Design the sheet for a servo motor's stator core, a stack 55 mm long. Inside it turns a six-pole rotor of 48 mm diameter at up to 3000 rpm; allow about 0.75 mm of air. The gap carries 0.75 T at a pole's middle and 0.65 T on average. Nine coils, each 60 degrees wide, put one side in each of eighteen evenly spaced slots. A side is 88 turns of 0.53 mm wire, fed in singly from the bore, with insulation round it. Outside, the stack is shrunk into an aluminium seat of 80 mm. A groove there, 3.4 mm wide with its floor 41.4 mm from the axis, must stop it turning. The sheets have to hold together before winding. Losses should stay near 15 W, as the motor has no fan. We build 5,000 motors a year.

Six poles at 3000 rpm turn the flux at 150 Hz, so plain steel would run hot. Silicon steel M400-50A, 0.5 mm thick, loses about 16 W/kg there, or 14 W in the 0.9 kg stack. It needs 110 sheets a motor, 550,000 a year, which calls for a stamping die and coated strip.

The bore is 49.5 mm. Parallel teeth 4.2 mm wide each gather flux from 8.6 mm of bore: 0.75 x 8.6 / 4.2 = 1.5 T. The 5 mm yoke carries about 1.7 T. That leaves round-bottomed slots of about 53 mm² for 19.4 mm² of copper, its enamel and the insulation. Their 1.8 mm openings let the wire in.

The outside is 80.09 mm for the shrink fit. A tab 3 mm wide and 1.2 mm high enters the groove. Six half-round notches take the welds; they lie behind teeth, where the yoke has metal to spare.

The part in build123d (millimetres):

```python
"""Stator lamination."""

import math
from build123d import *

KEY = dict(wide=3, high=1.2, radius=0.5, play=0.2)  # a tab on each lamination, and the play round it in the seat's groove
SLOTS = 18
SLOT_ANGLE = 360 / SLOTS
SHEET_T = 0.5
STATOR = dict(outside=80, bore=49.5, opening=1.8, lip=25.6, bottom=35, tooth=4.2, sheets=110)
SHRINK_FIT = 0.09
WELD_GROOVES = 6
WELD_GROOVE_D = 3


def polar(radius, angle):
    return radius * math.cos(math.radians(angle)), radius * math.sin(math.radians(angle))


def key(core, play=0):
    """A lamination's tab on +x, or with play its groove."""
    with BuildSketch() as tab:
        with Locations((core["outside"] / 2 + KEY["high"] + play, 0)):
            RectangleRounded(4, KEY["wide"] + 2 * play, KEY["radius"], align=(Align.MAX, Align.CENTER))
    return tab.sketch


def slot_corners(core, inset=0, lip=None):
    """A round-bottomed slot between parallel teeth, lying on +x: one side's two ends, and the bottom's centre and radius."""
    sin, cos = polar(1, SLOT_ANGLE / 2)[::-1]
    centre = (core["bottom"] + core["tooth"] / 2) / (1 + sin)
    radius, lip = core["bottom"] - centre - inset, lip or core["lip"]
    return (lip, (lip * sin - core["tooth"] / 2 - inset) / cos), (centre - radius * sin, radius * cos), centre, radius


def pear(near, far, tip, plane=Plane.XY):
    """A section with a flat front, two straight sides and a round back."""
    with BuildSketch(plane) as section:
        with BuildLine():
            Polyline(far, near, (near[0], -near[1]), (far[0], -far[1]))
            ThreePointArc((far[0], -far[1]), (tip, 0), far)
        make_face()
    return section.sketch


def slot(core, inset=0, lip=None, plane=Plane.XY):
    near, far, centre, radius = slot_corners(core, inset, lip)
    return pear(near, far, centre + radius, plane)


core = STATOR
grooves = WELD_GROOVES

with BuildPart() as sheet:
    with BuildSketch():
        Circle((core["outside"] + SHRINK_FIT) / 2)
        Circle(core["bore"] / 2, mode=Mode.SUBTRACT)
        with PolarLocations(0, SLOTS):
            add(slot(core), mode=Mode.SUBTRACT)
        with PolarLocations(core["bore"] / 2, SLOTS):
            Rectangle(4, core["opening"], mode=Mode.SUBTRACT)
        add(key(core))
        if grooves:
            with PolarLocations(core["outside"] / 2, grooves, start_angle=SLOT_ANGLE / 2):
                Circle(WELD_GROOVE_D / 2, mode=Mode.SUBTRACT)
    extrude(amount=SHEET_T)

result = sheet.part
```
